- Holds the small geared motor that turns an air flap in an incubator's exhaust tube.
- Datum: where the tube's axis crosses the flap shaft's. x points to the motor, y to the rear, z up.
- The tube is 50 mm outside. It takes 3.5 mm tapping screws on top at y = -17 and -0.75, and on the side away from the motor at y = -17, z = 0.
- The motor weighs 32 g. Its flange sits at x = 46.5, with a boss 9 mm across and 1.5 mm deep on the shaft's axis. Its two 3.5 mm tapping screws are at y = -8, z = ±17.5.
- The 12 mm flap shaft is fitted first and runs from x = -28 to 43.5. Its set screw at x = 39.5 is tightened from the rear.
- Wool ends at y = -26; the rear panel is at y = 14.
- Exhaust air reaches 80 °C. 3,000 a year.

The motor must sit in line with a shaft that is already in place, so the bracket is an arch that drops over the tube from above. It is laser-cut and folded from 1.5 mm stainless 304. That thickness equals the depth of the motor's boss, and a tapping screw holds in it without a drawn collar.

The top strap and the motor's leg are 36 mm wide, which leaves 4 mm to the rear panel. The leg's inner face is 20 mm from the tube and 1.5 mm past the shaft's end. The space between is open to the rear, for the set screw. A 9.4 mm hole centres the motor by its boss.

On a round tube, a strap held only on top could rock. A short leg on the far side therefore takes the third screw. It is 17 mm wide and stops 3 mm short of the shaft, which sticks out there.

CAD program (CadQuery, mm):

```python
"""Motor bracket. It sits on the top of the exhaust tube (STUB) and on its side away from the motor.
The brief's datum lies at (0, 418, 408) here; the axes point the same ways."""

import cadquery as cq

PLATE = 1.5
CLEAR = 4
PILOT = 2.7
WOOL_BACK = 392
VENT_Z = 408
STUB_D = 50
FLAP_Y = 418
MOTOR_X = 46.5
BOTH = (-1, 1)

TOP = VENT_Z + STUB_D / 2 + PLATE
SIDE_X = -STUB_D / 2 - PLATE
STUB_SCREWS = [(0, y) for y in (401, FLAP_Y - 0.75)]  # the second one is the flap's stop
MOTOR_SCREWS = [(FLAP_Y - 8, VENT_Z + s * 17.5) for s in BOTH]


def holes(plane, origin, places, d, reach=8):
    """Cutters for holes of diameter d, reaching both ways from the plane."""
    return cq.Workplane(plane, origin=origin).pushPoints(places).circle(d / 2).extrude(reach, both=True)


def folded(end, corner, foot, span, t, inside=1):
    """A strip over span in y, from end along the top to corner and down to foot,
    bent at an inside radius of so many thicknesses."""
    inner = corner + (t if end > corner else -t)
    middle = sum(span) / 2
    return (
        cq.Workplane("XZ", origin=(0, span[1], 0))
        .polyline([(end, TOP), (corner, TOP), (corner, foot), (inner, foot), (inner, TOP - t), (end, TOP - t)])
        .close()
        .extrude(span[1] - span[0])
        .edges(cq.selectors.NearestToPointSelector((corner, middle, TOP)))
        .fillet((inside + 1) * t)
        .edges(cq.selectors.NearestToPointSelector((inner, middle, TOP - t)))
        .fillet(inside * t)
    )


result = (
    folded(-10, MOTOR_X, VENT_Z - 26, (WOOL_BACK, FLAP_Y + 10), PLATE)
    .union(folded(0, SIDE_X, VENT_Z - 8, (WOOL_BACK, FLAP_Y - 9), PLATE))
    .cut(holes("XY", (0, 0, TOP), STUB_SCREWS, CLEAR))
    .cut(holes("YZ", (SIDE_X, 0, 0), [(STUB_SCREWS[0][1], VENT_Z)], CLEAR))
    .cut(holes("YZ", (MOTOR_X, 0, 0), MOTOR_SCREWS, PILOT))
    .cut(holes("YZ", (MOTOR_X, 0, 0), [(FLAP_Y, VENT_Z)], 9.4))
)
```
